Behind the stator of a 50 W servo motor, one piece carries the rear bearing, encoder and power plug; 50,000 a year. Distances run from the motor's flange face, places from the shaft's axis: the stator's potting ends at 37.9, round a 20.6 bore; the housing's 35.4 bore ends at 41.5, with two M2 screws at (∓11.5, ±16.3) and a 33.5 × 1 O-ring; a 15 × 5 bearing starts at 37.3, with a spring 14.6 across and 2.6 long behind it; an 11 mm hub turns from 46.5 on; the encoder board screws on at 55.5 (45°, 225°) and its can at 61.5 (135°, 315°), M2 on radius 11.6; the plug sits at 47.6, with a 2 mm peg at (-6, 19.5) and an M2 screw at (8, 17.2); a 9 × 3.4 lead bush passes at (0, 12.6), and an M2.5 earth screw at (-12.6, 0). The bearing brings 43 N across and 29 N along.

The encoder reads a magnet on the shaft, so its board should stand on the same piece as the rear bearing. A die casting in A380 gives bearing boss, posts and lugs at their different heights in one shot, on a plate 1.8 mm thick. Only fits, faces, the O-ring's groove, holes and threads are machined.

The spigot is 35.38 mm, for 0.02 mm of play in the housing. Its groove is 33.8 mm at the floor, which squeezes the O-ring's 1 mm cord by a fifth.

The bearing's seat is 15.01 mm, so the outer ring can slide under its spring. Behind it a lip with a 12 mm hole gives the spring a ledge 1.5 mm wide. The boss ends 0.4 mm in front of the turning hub, and should the two come closer, the hole still clears the hub by 0.5 mm all round.

The four posts for board and can are 4.2 mm at the tip and thicken toward the foot with 1.2° of draft. The lead window widens by 5° toward the stator, so the bush wedges tight as the shield goes on.

The model, in CadQuery:

```python
"""Rear shield."""

import math
import cadquery as cq

FRAME = 40
HALF = FRAME / 2
HOUSING_L = 41.5
SPIGOT_D, SPIGOT_Z = 35.4, 38.2
REAR_BEARING, REAR_Z = (6, 15, 5, 8.9), 37.3
WAVE_H = 2.6
LEAD_Y = 12.6
SHIELD_PLATE_T, SHIELD_RIM_ID, SHIELD_RIM_OD, SHIELD_EAR_T, SHIELD_PLAY = 1.8, 30.8, 34.6, 2.5, 0.02
REAR_BOSS_D, REAR_BOSS_Z, REAR_LIP_D, REAR_SLIDES = 19, 46.1, 12, 0.01  # the lip seats the wave spring, and its hole is wider than the encoder's hub
SHIELD_SCREWS = ((-11.5, 16.3), (11.5, -16.3))
SHIELD_EAR_R = 1.9
ORING_CORD = 1
ORING_Z = 40.1
GROOVE_W = 1.3
GROOVE_D = SPIGOT_D - 1.6 * ORING_CORD
EARTH_AT = (-12.6, 0)
EARTH_RIB = (9, 6)
EARTH_DEEP = 4.8
BUSH_L = 9
BUSH_W = 3.4
BUSH_DRAFT = 5
POST_R, POST_D, POST_DEEP, BOARD_POSTS, CAN_POSTS = 11.6, 4.2, 5.8, (45, 225), (135, 315)
PLUG_PEG_AT, PLUG_SCREW_AT, PLUG_LUG_D, PLUG_SCREW_DEEP = (-6, 19.5), (8, 17.2), 4.6, 4.6  # two more lugs carry the power plug
HUB_Z = 46.5
HUB_L = 7
SENSE_GAP = 2
BOARD_T = 1
BOARD_Z = HUB_Z + HUB_L + SENSE_GAP
SOCKET_PITCH = 2.54
CAN_TOP = 61.5
PORT_Z = 54.2
CONTACT_ROW = BOARD_Z + BOARD_T + SOCKET_PITCH / 2 - PORT_Z
PLUG_FRONT = 3
PLUG_PEG_HOLE = 2.05
PLUG_PEG_DEEP = 2.5
PLUG_Z = PORT_Z - CONTACT_ROW - PLUG_FRONT
M2_CLOSE = 2.2


def polar(radius, angle):
    return radius * math.cos(math.radians(angle)), radius * math.sin(math.radians(angle))


def tan(angle):
    return math.tan(math.radians(angle))


def level(z):
    """A workplane at height z."""
    return cq.Workplane("XY", origin=(0, 0, z))


def turned(points):
    """A round piece from its half section (radius, z)."""
    return cq.Workplane("XZ").polyline(points).close().revolve(360, (0, 0, 0), (0, 1, 0))


def tapped_hole(d, pitch, depth):
    """A blind tapped hole that goes toward -z, with its drill point."""
    core = (d - pitch) / 2
    return turned([(0, 0), (d / 2, 0), (d / 2, 1.5 * pitch - depth), (core, 1.5 * pitch - depth), (core, -depth), (0, -depth - core * tan(20))])


PLATE_BACK = SPIGOT_Z + SHIELD_PLATE_T
EAR_TOP = HOUSING_L + SHIELD_EAR_T
REAR_SEAT_END = REAR_Z + REAR_BEARING[2] + WAVE_H
REAR_NOSE = [(REAR_BOSS_D / 2 - 0.5, REAR_Z), (REAR_BOSS_D / 2, SPIGOT_Z)]  # the bearing's boss reaches into the potted stator's bore
SPIGOT = [((SPIGOT_D - SHIELD_PLAY) / 2 - 0.3, SPIGOT_Z), ((SPIGOT_D - SHIELD_PLAY) / 2, SPIGOT_Z + 0.3), ((SPIGOT_D - SHIELD_PLAY) / 2, HOUSING_L)]
REAR_SEAT = [(REAR_BEARING[1] / 2 + 0.3, REAR_Z), ((REAR_BEARING[1] + REAR_SLIDES) / 2, REAR_Z + 0.3), ((REAR_BEARING[1] + REAR_SLIDES) / 2, REAR_SEAT_END), (REAR_LIP_D / 2, REAR_SEAT_END)]
SHIELD_LUGS = [(at, 2 * SHIELD_EAR_R) for at in SHIELD_SCREWS] + [(PLUG_PEG_AT, PLUG_LUG_D), (PLUG_SCREW_AT, PLUG_LUG_D)]


def bush_window():
    """Opens toward the stator: the leads' crimp contacts pass it, and the bush follows."""
    grown = SHIELD_PLATE_T * tan(BUSH_DRAFT)
    return (
        level(SPIGOT_Z)
        .center(0, LEAD_Y)
        .slot2D(BUSH_L + 2 * grown, BUSH_W + 2 * grown)
        .extrude(SHIELD_PLATE_T, taper=BUSH_DRAFT)
    )


def lug(at, d):
    """A lug from the shield's rim out to a screw."""
    reach, root, r = math.hypot(*at), SHIELD_RIM_ID / 2 + 0.6, d / 2
    return (
        cq.Workplane(cq.Plane(origin=(0, 0, HOUSING_L), xDir=(*at, 0), normal=(0, 0, 1)))
        .moveTo(root, -r)
        .lineTo(reach, -r)
        .threePointArc((reach + r, 0), (reach, r))
        .lineTo(root, r)
        .close()
        .extrude(SHIELD_EAR_T, taper=2.5)
    )


def shield_back():
    """The shield behind its plate: rim, lugs, bearing boss and posts."""
    rim, boss, outer = SHIELD_RIM_ID / 2, REAR_BOSS_D / 2, SHIELD_RIM_OD / 2
    section = (
        cq.Sketch()
        .polygon([(0, SPIGOT_Z), (outer, SPIGOT_Z), (outer, HOUSING_L), (outer - 0.1, EAR_TOP), (rim + 0.3, EAR_TOP), (rim, PLATE_BACK),
                  (boss, PLATE_BACK), (boss - 0.3, REAR_BOSS_Z), (0, REAR_BOSS_Z), (0, SPIGOT_Z)])
        .vertices(cq.selectors.BoxSelector((boss - 0.1, PLATE_BACK - 0.1, -1), (rim + 0.1, PLATE_BACK + 0.1, 1)))
        .fillet(0.5)
        .reset()
        .vertices(cq.selectors.NearestToPointSelector((boss - 0.3, REAR_BOSS_Z, 0)))
        .fillet(0.8)
        .reset()
    )
    back = cq.Workplane("XZ").placeSketch(section).revolve(360, (0, 0, 0), (0, 1, 0))
    for at, d in SHIELD_LUGS:
        back = back.union(lug(at, d))
    for at in (PLUG_PEG_AT, PLUG_SCREW_AT):
        back = back.union(level(EAR_TOP).center(*at).circle(POST_D / 2).extrude(PLUG_Z - EAR_TOP, taper=2.5))
    # the rib for the earth screw
    back = back.union(level(SPIGOT_Z).center(-(rim + boss) / 2, 0).rect(*EARTH_RIB).extrude(EAR_TOP - SPIGOT_Z, taper=2.5))
    for angles, top in ((BOARD_POSTS, BOARD_Z), (CAN_POSTS, CAN_TOP)):
        for angle in angles:
            back = back.union(
                level(SPIGOT_Z)
                .center(*polar(POST_R, angle))
                .circle(POST_D / 2 + (top - SPIGOT_Z) * tan(1.2))
                .extrude(top - SPIGOT_Z, taper=1.2)
            )
    return back


groove = [(GROOVE_D / 2, ORING_Z - GROOVE_W / 2), (HALF, ORING_Z - GROOVE_W / 2), (HALF, ORING_Z + GROOVE_W / 2), (GROOVE_D / 2, ORING_Z + GROOVE_W / 2)]

shield = (
    shield_back()
    .union(turned([(0, REAR_Z), *REAR_NOSE, (0, SPIGOT_Z)]))
    .union(turned([(SHIELD_RIM_ID / 2 + 1, SPIGOT_Z), *SPIGOT, (SHIELD_RIM_ID / 2 + 1, HOUSING_L)]))
    .cut(turned(groove))
    .cut(turned([(0, REAR_Z), *REAR_SEAT, (REAR_LIP_D / 2, REAR_BOSS_Z), (0, REAR_BOSS_Z)]))
    .cut(bush_window())
    .cut(level(HOUSING_L).pushPoints(SHIELD_SCREWS).circle(M2_CLOSE / 2).extrude(SHIELD_EAR_T))
    .cut(tapped_hole(2, 0.4, PLUG_SCREW_DEEP).translate((*PLUG_SCREW_AT, PLUG_Z)))
    .cut(level(PLUG_Z).center(*PLUG_PEG_AT).circle(PLUG_PEG_HOLE / 2).extrude(-PLUG_PEG_DEEP))
    .cut(tapped_hole(2.5, 0.45, EARTH_DEEP).translate((*EARTH_AT, EAR_TOP)))
)
for angles, top in ((BOARD_POSTS, BOARD_Z), (CAN_POSTS, CAN_TOP)):
    for angle in angles:
        shield = shield.cut(tapped_hole(2, 0.4, POST_DEEP).translate((*polar(POST_R, angle), top)))

result = shield
```
